This housing stands on a mower's sloping lid and carries its eyes and aerial in sun, rain and hose jets. From a datum on the lid (x rearward, z square to it), it seals on 2 mm foam with screws from below at (−322,±57), (−215,±78.5), (−118,±59) and (−53,±13). It carries a clear dome and an aerial mast, screwed at x −219 and pinned at x −226, on a deck at z 62, with a 7 mm cable passing at x −184 and the dome's 11 mm vent stuck under the deck at x −140; a computer below at z 34, holes 78×49 round x −190; a receiver at z 48, holes 38×38 round x −283; sideways cameras at x −276, z 46, seated at y ±42 with screws 28 apart; a front-camera bracket at (−351.5,±12), z 14, with an 8 mm cable tube between; a lamp at x −44; and rain pins at (−26,±3.5). Someone may lift the mower by it, 130 N, and 20,000 are needed yearly.

All these devices need fixed places on one watertight body, so it is a single moulding in PC-ABS, which is tough and holds its size. Sun turns plain PC-ABS brittle, so the grade must be dark and UV-stabilised. The wall is 3 mm and the deck 2.5 mm.

The body is a teardrop that narrows upward. It sheds rain, and its leaning walls release from the mould. Only the two side-camera pockets face across the pull, and each has a slide.

A flange 9 mm wide presses on the foam. Collars or bosses at all eight screws reach the lid and hold the gap at 1.3 mm, so the foam is squeezed by a third however hard they are tightened. All screw holes from the lid are blind. Shared by eight screws, a 130 N lift is 16 N each.

Bosses for computer and receiver hang from the deck, so both go in from below. A rib 2 mm high on the deck centres the dome for bonding. The nose is cut back to a ledge at z 14 for the front camera's bracket.

The part in build123d (millimetres):

```python
"""Dome base."""

import functools
import math
from build123d import *

WALL = 3
COVE = WALL / 2
MID_COVE = 1.2
THIN_COVE = 1
GASKET = 1.3
SCREWS = {2.2: (1.8, 2.6, 5), 2.9: (2.4, 3.4, 6.5), 3.5: (2.9, 4, 7.5), 4.2: (3.5, 4.6, 9)}  # pilot, clearance, boss
EGG = ((-367, 0), (-362, 17), (-346, 43), (-302, 66), (-223, 79), (-143, 64), (-82, 42), (-44, 24), (-29, 10), (-24, 0))  # control points: x, half width
EGG_AXIS, EGG_HEIGHT, EGG_HALF = -15, 131, 74
DECK_W, DOME_WALL, DOME_FLANGE = 62, 2.5, 9
DOME_COLLAR = 6.2
DOME_SCREWS, TAIL_SCREW = ((-322, 57), (-215, 78.5), (-118, 59)), (-53, 13)
LEDGE_W, FACET_U = 14, -339
DUCT_U = -351.5
FOOT_SCREW_U = DUCT_U
FOOT_SCREW_Y = 12
EYE_U, EYE_W, EYE_Y = -276, 46, 36
MAST_U = -219
COAX_U = -184
COAX_D = 7
LAMP_U = -44
COMPUTER_U, COMPUTER_W, COMPUTER_HOLES = -190, 34, (78, 49)
RECEIVER_U, RECEIVER_W, RECEIVER_HOLES = -283, 48, (38, 38)
RAIN_U = -26
RAIN_Y = 3.5
DOME_VENT_U = -140


def tan(degrees):
    return math.tan(math.radians(degrees))


def both(points):
    """Places on one side and their mirror images."""
    return [(x, s * y) for x, y in points for s in ((-1, 1) if y else (1,))]


def corners(length, width, x=0, y=0):
    return [(x + i * length / 2, y + j * width / 2) for i in (-1, 1) for j in (-1, 1)]


def closed(half):
    """A clockwise outline from its +Y half, nose first."""
    return [*half, *((x, -y) for x, y, *_ in reversed(half) if y)]


def side_view(profile):
    """A polygon in the XZ plane; a third number in a point is the radius of that corner."""
    with BuildSketch(Plane.XZ) as s:
        Polygon(*(point[:2] for point in profile), align=None)
        for x, z, radius in (point for point in profile if any(point[2:])):
            fillet(s.vertices().sort_by_distance((x, z))[0], radius)
    return s.sketch


def turned(*profile):
    """A solid of revolution about Z through (radius, height) points."""
    with BuildPart() as p:
        revolve(side_view(profile), Axis.Z)
    return p.part


def peg(d, z0, z1, draft=0.0):
    """A round post or hole, d across at z0, that narrows toward z1 by the draft."""
    return turned((0, z0), (d / 2, z0), (d / 2 - abs(z1 - z0) * tan(draft), z1), (0, z1))


def boss(size, root, tip):
    return peg(SCREWS[size][2], tip, root, -0.7)


def pilot(size, mouth, floor):
    return peg(SCREWS[size][0], mouth, floor, 0.7)


def clearance(size, z0, z1):
    return peg(SCREWS[size][1], z0, z1)


def rounded(outline, radius, grow, z):
    """A clockwise polygon with round corners, grown outward, as a face at height z."""
    points = []
    for a, b, c in zip(outline[-1:] + outline[:-1], outline, outline[1:] + outline[:1]):
        m, n = ((Vector(q) - Vector(p)).normalized().rotate(Axis.Z, 90) for p, q in ((a, b), (b, c)))
        points.append(Vector(*b, z) + (m + n) * (grow / (1 + m.dot(n))))
    face = Face(Wire.make_polygon(points))
    return face.fillet_2d(radius + grow, face.vertices()) if radius else face


def slab(outline, radius, z0, z1, grow=0.0, draft=0.0):
    """A rounded polygon, grown by `grow` at z0, that narrows toward z1 by the draft."""
    foot = rounded(list(outline), radius, grow, z0)
    if not draft:
        return Solid.extrude(foot, (0, 0, z1 - z0))
    head = rounded(list(outline), radius, grow - abs(z1 - z0) * tan(draft), z1)
    return Solid.make_loft([foot.outer_wire(), head.outer_wire()], ruled=True)


def rectangle(length, width, x=0, y=0):
    return [(x - length / 2, y + width / 2), (x + length / 2, y + width / 2), (x + length / 2, y - width / 2), (x - length / 2, y - width / 2)]


def pad(length, width, radius, z0, z1, draft=0.0, at=(0, 0)):
    return slab(rectangle(length, width, *at), radius, z0, z1, 0, draft)


def across(profile, half):
    """A side view (x, z) drawn out across the mower."""
    with BuildPart() as p:
        extrude(side_view(profile), half, both=True)
    return p.part


def softened(solid, end, radius):
    """The solid with the edges of its foot (end 0) or its head (end -1) rounded."""
    return solid.fillet(radius, solid.edges().group_by(Axis.Z)[end])


def loop(points):
    return Wire([Edge.make_spline([Vector(p) for p in points], periodic=True)])


def grown(points, by):
    """A closed clockwise run of points, moved outward."""
    return [Vector(b) + (Vector(c) - Vector(a)).normalized().rotate(Axis.Z, 90) * by
            for a, b, c in zip(points[-1:] + points[:-1], points, points[1:] + points[:1])]


def blend(controls, t):
    """The point at t on the cubic B-spline of these control vectors, taken as a closed run."""
    k, f = math.floor(t), t % 1
    weights = ((1 - f) ** 3, 3 * f ** 3 - 6 * f * f + 4, -3 * f ** 3 + 3 * f * f + 3 * f + 1, f ** 3)
    return sum((controls[(k + i - 1) % len(controls)] * (w / 6) for i, w in enumerate(weights)), Vector())


@functools.cache
def egg(depth):
    """The teardrop of dome and base, or the room `depth` within it."""
    controls = [Vector(q) for q in closed(EGG)]
    ways = [(blend(controls, k / 2 + 0.01) - blend(controls, k / 2 - 0.01)) * 25 for k in range(2 * len(EGG) - 1)]
    points = [blend(controls, k / 2) + way.normalized().rotate(Axis.Z, -90) * depth for k, way in enumerate(ways)]
    line = Edge.make_spline(points, [ways[0], ways[-1]], parameters=list(range(len(points))), scale=False)
    half = Solid.revolve(Face(Wire([line, Edge.make_line(line @ 1, line @ 0)])), 180, Axis.X)
    return half.transform_geometry(Matrix([[1, 0, 0, 0], [0, 1, 0, 0], [0, 0, (EGG_HEIGHT - depth) / (EGG_HALF - depth), EGG_AXIS], [0, 0, 0, 1]]))


def layer(w0, w1):
    return pad(900, 500, 0, w0, w1)


@functools.cache
def egg_outline(depth, w):
    """Where the teardrop meets the level w, as a clockwise run of points."""
    curve = (egg(depth) & layer(w, 200)).faces().sort_by(Axis.Z)[0].outer_wire()
    points = [Vector((curve @ (k / 90)).X, (curve @ (k / 90)).Y) for k in range(90)]
    return points if sum(a.cross(b).Z for a, b in zip(points, points[1:] + points[:1])) < 0 else points[::-1]


def egg_plate(depth, w, grow, w0, w1):
    return Solid.extrude(Face(loop([q + Vector(0, 0, w0) for q in grown(egg_outline(depth, w), grow)])), (0, 0, w1 - w0))


def eye_frame(side):
    """Z looks out of the flank from the floor of the side camera's pocket."""
    return Plane((EYE_U, side * EYE_Y, EYE_W), x_dir=(-side, 0, 0), z_dir=(0, side, 0))


def nose_step(inset):
    return across([(-400, LEDGE_W - inset), (FACET_U + inset, LEDGE_W - inset, MID_COVE + inset), (FACET_U + inset + 1, 100), (-400, 100)], 100)


def base_room():
    with BuildPart() as p:
        add(egg(WALL))
        add(layer(0.5, DECK_W - 2.5), mode=Mode.INTERSECT)
        fillet(p.edges().group_by(Axis.Z)[-1], COVE)
        add(nose_step(2.5), mode=Mode.SUBTRACT)
        fillet(p.edges(Select.NEW), MID_COVE)
        with Locations([(EYE_U, s * (EYE_Y + 27.5)) for s in (-1, 1)]):
            add(pad(45, 60, 4, 70, EYE_W - 15, 1), mode=Mode.SUBTRACT)
        fillet(p.edges(Select.NEW), THIN_COVE)
        with Locations(both([TAIL_SCREW])):  # these screws draw the lid up to the gasket's tail
            add(boss(3.5, 35, 0), mode=Mode.SUBTRACT)
    return p.part


DUCT_TUBE = (8, 6)

with BuildPart() as p:
    add(egg(0))
    add(layer(GASKET + 1, DECK_W), mode=Mode.INTERSECT)
    add(nose_step(0), mode=Mode.SUBTRACT)
    add(egg_plate(0, GASKET, DOME_FLANGE, GASKET, GASKET + 2.5))
    fillet(p.edges(Select.NEW), MID_COVE)
    add(egg_plate(DOME_WALL, DECK_W + 2, -0.3, DECK_W - 1, DECK_W + 2) - egg_plate(DOME_WALL, DECK_W + 2, -2, DECK_W - 2, DECK_W + 3))
    with Locations(both(DOME_SCREWS)):
        add([boss(3.5, GASKET + 1, 12), peg(DOME_COLLAR, 0, GASKET + 1)])
    with Locations(both([TAIL_SCREW])):
        add(boss(3.5, GASKET + 1, 0))
    add(base_room(), mode=Mode.SUBTRACT)
    with Locations(both(DOME_SCREWS)):
        add(pilot(3.5, 0, 10.6), mode=Mode.SUBTRACT)
    with Locations(both([TAIL_SCREW])):
        add(pilot(3.5, 0, 21), mode=Mode.SUBTRACT)
    for side in (-1, 1):
        add(eye_frame(side) * softened(pad(37, 24, 2.5, 0, 40, -1), 0, THIN_COVE), mode=Mode.SUBTRACT)
        add([eye_frame(side) * Pos(x, 0) * boss(2.2, -1, 6) for x in (-14, 14)])
        add([eye_frame(side) * Pos(x, 0) * pilot(2.2, 6, -0.5) for x in (-14, 14)] + [eye_frame(side) * peg(8, 1, -3.3)], mode=Mode.SUBTRACT)
    for u, w, holes, size in ((COMPUTER_U, COMPUTER_W, COMPUTER_HOLES, 3.5), (RECEIVER_U, RECEIVER_W, RECEIVER_HOLES, 2.9)):
        with Locations(corners(*holes, u)):
            add(boss(size, DECK_W - 2, w))
            add(pilot(size, w, DECK_W - 2.5), mode=Mode.SUBTRACT)
    with Locations((MAST_U, 0)):
        add(clearance(3.5, DECK_W - 3, DECK_W + 1), mode=Mode.SUBTRACT)
    with Locations((MAST_U - 7, 0), (DOME_VENT_U, 0)):
        add(peg(3, DECK_W - 3, DECK_W + 1), mode=Mode.SUBTRACT)
    with Locations((COAX_U, 0)):
        add(pad(2 * COAX_D + 2, COAX_D + 1, COAX_D / 2, DECK_W - 3, DECK_W + 1), mode=Mode.SUBTRACT)
    with Locations((DUCT_U, 0)):
        add(peg(DUCT_TUBE[0] + 0.1, LEDGE_W - 3, LEDGE_W + 1), mode=Mode.SUBTRACT)
    with Locations(both([(FOOT_SCREW_U, FOOT_SCREW_Y)])):
        add(peg(3.4, LEDGE_W - 3, LEDGE_W + 1), mode=Mode.SUBTRACT)
    with Locations((LAMP_U, 0)):
        add(peg(9, 5, 50, -0.6), mode=Mode.SUBTRACT)
    with Locations(both([(RAIN_U, RAIN_Y)])):
        add(peg(3.4, 0, 5), mode=Mode.SUBTRACT)

result = p.part
```
